Design the moving member of a knee's oil damper: it takes the push from the knee and divides the two oil chambers. The bore is 24 mm and the stroke 44 mm.

Take the gland's inner face as zero, with the leg straight. The rod leaves through seals for 10 mm. At 70 mm above zero it meets the face of an eye tapped M8, 10.5 mm deep. A valve stands in the bore 62 mm below zero and must not be touched at full stroke. A soft coil spring, 16.8 mm outside, pushes from below and needs centring. Oil ports open in the bore's wall down to 3.6 mm below zero, and again from 50.9 to 55.1 mm; the seal must not cross them.

Oil pressure reaches 200 bar below the piston, which is 9 kN. The seal must hold that, and metal must not rub the aluminium bore. Outside, the rod meets sweat and dust. We need 1,500 a year.

Rod and piston are turned in one from 420 stainless, so no thread inside the oil can loosen. After tempering, the rod is ground for its seals and wiper. At 9 kN the 10 mm rod carries 115 MPa, and the 6.4 mm relief of its thread at most 284.

The piston is 23.75 mm in diameter and 8 mm high. Two grooves fit there: one for a 2.5 mm guide band, which keeps the metal 0.125 mm off the bore, and one for a 2.2 mm double-acting seal. The piston's lower face stands 11 mm below the gland, so at full stroke it is at 55 and clears the valve by 7 mm. The seal's groove travels between 4.2 and 50.4 mm below the gland, so it stops 0.6 mm short of the upper ports and 0.5 mm short of the lower one, which the piston's foot covers as the stroke ends.

A recess of 17.2 mm, 3.8 deep, centres the spring. The outer end steps down to an M8 thread, 9 mm long, with a relief at its root. A slight taper before the shoulder leads the seals on without cutting them.

The part in build123d (millimetres):

```python
"""Piston rod. Z runs up the rod; the gland's inner face, the brief's zero, lies at z = 93."""

import math
from collections import namedtuple
from build123d import *

COARSE = {3: 0.5, 4: 0.7, 5: 0.8, 6: 1, 8: 1.25}
FINE = 1
POINT = 0.3  # length of a drill's point, in diameters
LEAD_SLOPE = 1 / 3


def polar(r, angle):
    return r * math.cos(math.radians(angle)), r * math.sin(math.radians(angle))


def facing(at, way):
    """A place whose Z points along way."""
    return Plane(origin=at, z_dir=way).location


def outline(corners, plane=Plane.XY):
    """A sketch through corners (u, v); (u, v, r) is rounded by r, and (u, v, 0, r) is reached by an arc of radius r."""
    with BuildSketch(mode=Mode.PRIVATE) as sketch:
        with BuildLine():
            for a, b in zip((corners[-1], *corners), corners):
                RadiusArc(a[:2], b[:2], b[3]) if len(b) == 4 else Line(a[:2], b[:2])
        make_face()
        for u, v, radius in (c for c in corners if len(c) == 3):
            fillet(sketch.vertices().sort_by_distance((u, v, 0))[0], radius)
    return plane * sketch.sketch


def half_section(corners):
    """The sketch of a turned piece, through (radius, z)."""
    return outline(corners, Plane.XZ)


def groove(r, z, root, width):
    """Corners of a groove in a half section, for z rising."""
    return [(r, z - width / 2), (root, z - width / 2), (root, z + width / 2), (r, z + width / 2)]


def pitch_of(bore):
    return bore.pitch or COARSE.get(bore.d, FINE)


def pilot_of(bore):
    """Diameter and depth of the hole that is drilled before tap or reamer."""
    if bore.kind == "tap":
        return round(bore.d - pitch_of(bore) + 0.01, 1), bore.depth + (0 if bore.through else 2 * pitch_of(bore))
    if bore.kind == "ream":
        return round(bore.d - (0.2 if bore.d <= 13 else 0.5), 1), bore.depth + (0 if bore.through else 0.6)
    return bore.d, bore.depth


def flat_floored(bore):
    return bore.kind == "flat" or bore.d >= 9.9 and not bore.through


def cut_bores(bores):
    """Cuts holes into the part that is being built."""
    for b in bores:
        d, depth = pilot_of(b)
        mouth = [(0, 0), (b.sink / 2, 0), (b.d / 2, (b.sink - b.d) / 2)] if b.sink else [(0, 0), (b.d / 2, 0)]
        if b.kind == "lead":
            mouth = [(0, 0), (b.d / 2 + b.depth * LEAD_SLOPE, 0)]
        pilot = [(d / 2, b.depth), (d / 2, depth)] if depth > b.depth else []
        tip = depth + (0 if b.through or flat_floored(b) else POINT * d)
        shape = Face(Wire.make_polygon([(r, 0, z) for r, z in mouth + [(b.d / 2, b.depth)] + pilot + [(0, tip)]]))
        add(facing(b.at, b.along) * Solid.revolve(shape, 360, Axis.Z), mode=Mode.SUBTRACT)


CRANK = polar(27, 36)
TRUNNION = (1, -168)
DAMPER_L = math.dist(CRANK, TRUNNION)
BORE_D = 24
ROD_D = 10
PISTON_Z, PISTON_H, SPRING_SEAT_D = 82, 8, 17.2
SPRING_SEAT_Z = PISTON_Z + 3.8  # a recess in the piston centres the coil spring
EYE_L = 22
ROD_SHOULDER = DAMPER_L - EYE_L
SLIDE_PLAY = 0.25
Groove = namedtuple("Groove", "z width depth")
PISTON_BAND, PISTON_SEAL = Groove(PISTON_Z + 1, 2.5, 1.55), Groove(PISTON_Z + 4.6, 2.2, 2.45)


def slide_grooves(d, way, *grooves):
    """Corners of the grooves in a piston (way is -1, z rises) or a gland (1, z falls) that runs on this diameter."""
    return [c for g in grooves for c in groove((d + way * SLIDE_PLAY) / 2, g.z + g.width / 2, d / 2 + way * g.depth, g.width)][::-way]


def threaded_tip(d, z, length):
    """Corners of a rod's threaded end above a shoulder at z."""
    root, relief = d / 2 - 0.65 * COARSE[d], 1.6 * COARSE[d]
    return [(root, z), (root, z + relief), (d / 2, z + relief), (d / 2, z + length - d / 2 + root), (root, z + length), (0, z + length)]


PISTON_R = (BORE_D - SLIDE_PLAY) / 2
ROD_TIP = 9
PISTON_ROD = [(0, SPRING_SEAT_Z), (SPRING_SEAT_D / 2, SPRING_SEAT_Z), (SPRING_SEAT_D / 2, PISTON_Z), (PISTON_R - 0.3, PISTON_Z), (PISTON_R, PISTON_Z + 0.3), *slide_grooves(BORE_D, -1, PISTON_BAND, PISTON_SEAL), (PISTON_R, PISTON_Z + PISTON_H),
              (ROD_D / 2, PISTON_Z + PISTON_H, 1), (ROD_D / 2, ROD_SHOULDER - 1.2), (ROD_D / 2 - 1.2 * LEAD_SLOPE, ROD_SHOULDER), *threaded_tip(8, ROD_SHOULDER, ROD_TIP)]
corners = PISTON_ROD
bores = ()

with BuildPart() as piece:
    revolve(half_section(corners))
    cut_bores(bores)

result = piece.part
```
